A heated magnetic stirrer needs the top and sides of its case, 4,000 a year. The roof carries hot plate, motor and probe stand.
- Datum: case centre on the bench; x right, y rearward, z up, in mm. The roof's upper face is at z 100.
- It closes over a chassis 227 wide and 154 deep, from z 9 to 98.6.
- Welded inside it before painting, as separate parts:
  - four lugs with M4 nuts, on the sides at y ±32, for screws up through the chassis floor
  - four pins for slots in the chassis: (±100, ±70.5)
  - M4 stud that earths the cover, kept free of paint: (-95, 38)
- Plate axis at (-35, 0). Measured from that axis:
  - a magnetic rotor, 48 across, is fitted from below and stands above the roof; steel near it weakens its field
  - motor bracket: M4 at (±51, 0)
  - three plate legs with M3 studs: (0, 56) and (±48.5, -28). The plate bears 15 N and runs 200 K hotter than the roof
  - leads in grommets for 5 mm holes: (±5.5, -49), (-11.5, 52)
  - M3 earth stud: (14, 48)
- Stand: M6 at (76, 57); its post to the floor leaves 10.5 N sideways.
- Wiped with ethanol.

The rotor sets the roof's main feature. It comes up from below on its motor, so the roof is open there, and an 80 mm hole leaves 16 mm all round the 48 mm rotor to keep steel out of its field. The price is that a large spill can run in.

The hot plate grows. Between two legs 97 mm apart that is 97 x 17e-6 x 200 = 0.33 mm. A 3.4 mm round hole places the rear leg, and the other two stand in radial slots, 16 x 3.4 mm.

I laser cut the cover from 0.8 mm DC01, since holes then need no tools, and powder coat it. Two bends with a 1 mm inside radius make the whole form. It is 230 mm wide outside, which leaves 0.7 mm beside the chassis. At 162 mm deep it overhangs front and rear by 4 mm, and its sides run 1 mm below the chassis floor to hide that edge. The lower corners are rounded to 1 mm.

The stand's 10.5 N acts in the roof's own plane, where thin sheet is stiff.

CAD program (CadQuery, mm):

```python
"""Cover."""

from math import cos, radians, sin
import cadquery as cq

CLEAR = {3: 3.4, 4: 4.5, 6: 6.6}  # clearance holes by thread
SHEET, BEND_R = 0.8, 1
CASE_W, CASE_D, TOP_Z, SIDE_Z = 230, 162, 100, 8
ROOF_Z = TOP_Z - SHEET
PLATE_X = -35
PLATE_EARTH = (14, 48)
STANDOFF_R = 56
LEG_TURNS, LEG_SLOT_R, LEG_SLOT = (-60, 60, 180), 53, (16, CLEAR[3])
STANDOFFS = [(STANDOFF_R * sin(radians(a)), -STANDOFF_R * cos(radians(a))) for a in LEG_TURNS]
OPENING_D = 80
LEAD_HOLE = 5
LEAD_HOLES = [(-5.5, -49), (5.5, -49), (-11.5, 52)]  # the third, for the plate's sensor
BRACKET_SCREW = 51
ROD_X = 76
ROD_Y = 57


def bent_block(width, top, radius):
    """A block up from the sides' lower edge, its two top bends rounded."""
    return (
        cq.Workplane("XY", origin=(0, 0, SIDE_Z))
        .box(width, CASE_D, top - SIDE_Z, centered=(True, True, False))
        .edges("|Y and >Z")
        .fillet(radius)
    )


def cover_holes():
    plate = (
        cq.Workplane("XY", origin=(PLATE_X, 0, ROOF_Z))
        .circle(OPENING_D / 2)
        .extrude(SHEET)
        .polarArray(LEG_SLOT_R, LEG_TURNS[0] - 90, 120, 2)
        .slot2D(*LEG_SLOT)
        .extrude(SHEET)
        .pushPoints([STANDOFFS[2]])
        .circle(CLEAR[3] / 2)  # places the plate
        .extrude(SHEET)
        .pushPoints(LEAD_HOLES)
        .circle(LEAD_HOLE / 2)
        .extrude(SHEET)
        .pushPoints([(-BRACKET_SCREW, 0), (BRACKET_SCREW, 0), PLATE_EARTH])
        .circle(CLEAR[4] / 2)
        .extrude(SHEET)
    )
    rod = cq.Workplane("XY", origin=(ROD_X, ROD_Y, ROOF_Z)).circle(CLEAR[6] / 2).extrude(SHEET)
    return plate.union(rod)


result = (
    bent_block(CASE_W, TOP_Z, BEND_R + SHEET)
    .cut(bent_block(CASE_W - 2 * SHEET, ROOF_Z, BEND_R))
    .edges("|X and <Z")
    .fillet(BEND_R)
    .cut(cover_holes())
)
```
